- Props the rear bumper bar of a pallet truck off the body, so that the bar can't fold inward.
- One end meets an upright steel lug plate on the body, the other the bar's flat inner face. The two faces are parallel and 118 apart.
- The bar is 25 high and 12 thick, with its middle 42 above the floor. The lug is 56 wide and reaches from 30 to 82 above the floor.
- A laser scanner looks over the bar, so nothing between the two faces may stand above 60.
- Loads: 2.1 kN end-on when the truck pushes a wall, and 1.5 kN downward on the bar if someone steps on it right at the stay.
- Two a truck, 400 a year. Indoors.

Stepping on the bar is the hard case, not the push. The bar's middle is 124 from the lug, so 1.5 kN gives 186 N m at the lug's weld.

A 25 x 25 x 2.5 square tube in S235 takes that at about 137 MPa. The wall push adds only some 10 MPa. The tube is as high as the bar, so it stays under the scanner's view and its whole end lands on the bar's flat face.

The piece is stock tube sawn square to 118, with no holes and no second operation. Both cuts meet flat faces, so no shaping is needed at either end. At the lug the tube's underside hangs 0.5 below the plate's lower edge, so no fillet fits there: weld the top, the upper corners and both flanks, with a throat of 2.5. A step on the bar pulls at the top and presses the underside against the lug, which leaves about 90 MPa in that weld.

The part in build123d (millimetres):

```python
"""Bumper stay. x runs from the lug's face to the bar; y and z start at the tube's middle line, 42 above the floor."""

from build123d import *

BODY_REAR = 636
BUMPER = 25
BUMPER_T = 12
BUMPER_X = (352, 766)
STAY_WALL = 2.5
BUMPER_LUG = (56, 30, 82, 6)


def box_section(side, wall):
    with BuildSketch() as flat:
        RectangleRounded(side, side, 2 * wall)
        RectangleRounded(side - 2 * wall, side - 2 * wall, wall, mode=Mode.SUBTRACT)
    return flat.sketch


with BuildPart() as stay:
    extrude(Plane.YZ * box_section(BUMPER, STAY_WALL), amount=BUMPER_X[1] - BUMPER_T / 2 - BODY_REAR - BUMPER_LUG[3])

result = stay.part
```
